A threaded spout passes through a curved drum wall, and a flat-faced nut pulls it tight from inside. Design the piece between nut and wall.

The wall is 0.6 mm sheet, 174.4 mm inside radius, with a 44.5 mm hole. The spout's thread is M44. The nut's face is 56 mm across; it is turned by hand, with honey on the fingers, and has to compress a soft gasket outside the wall with an estimated 500 N. The spout's end leaves 7 mm for your part at its thickest if the nut is to keep its full thread.

The wall must not be dented or pulled out of shape. The piece sits in honey, is washed at 60 °C, and comes off when the spout does. Yearly need: 3,000.

A flat nut inside a cylinder touches it only at its two sides and stands over 2 mm off at top and bottom. It would bend the thin sheet there. This washer fills the difference: flat toward the nut, and crowned to the wall's 174.4 mm radius on the other face. It is 2 mm thick at the sides and 4.3 mm at top and bottom, within the 7 mm allowed.

It should be hard, so that the squeeze goes into the gasket, and slippery, so that a hand can tighten the nut. Acetal is both, and it stands honey and hot water. Over the ring's 900 mm², 500 N is only 0.6 MPa.

The outside is 56 mm like the nut, and the hole 44.5 mm like the wall's. It is moulded, parted at the flat face, with 1° of draft on the rim.

The model, in OpenSCAD:

```openscad
// Saddle washer. Flat toward the nut, crowned toward the drum.

$fn = 96;

DRUM_R = 175;
WALL = 0.6;
GATE_HOLE = 44.5;  // standard hole for a 38 mm honey gate
INSIDE_R = DRUM_R - WALL;
FLANGE_D = 56;
SADDLE_T = 2;
NUT_AT = sqrt(pow(INSIDE_R, 2) - pow(FLANGE_D, 2) / 4) - SADDLE_T;
DRAFT = tan(1);
EPS = 0.01;

// An upright cylinder about the drum's axis, for a piece whose origin is at that distance from it.
module wall(r, at) {
    translate([0, 0, -at])
        rotate([90, 0, 0])
            cylinder(h = 2 * FLANGE_D, r = r, center = true, $fn = 720);
}

module hole() {
    translate([0, 0, -EPS])
        cylinder(
            h = 3 * SADDLE_T + 2 * EPS,
            r1 = GATE_HOLE / 2 - EPS * DRAFT,
            r2 = GATE_HOLE / 2 + (3 * SADDLE_T + EPS) * DRAFT
        );
}

module washer() {
    intersection() {
        difference() {
            cylinder(
                h = 3 * SADDLE_T,
                r1 = FLANGE_D / 2,
                r2 = FLANGE_D / 2 - 3 * SADDLE_T * DRAFT
            );
            hole();
        }
        wall(INSIDE_R, NUT_AT);
    }
}

washer();
```
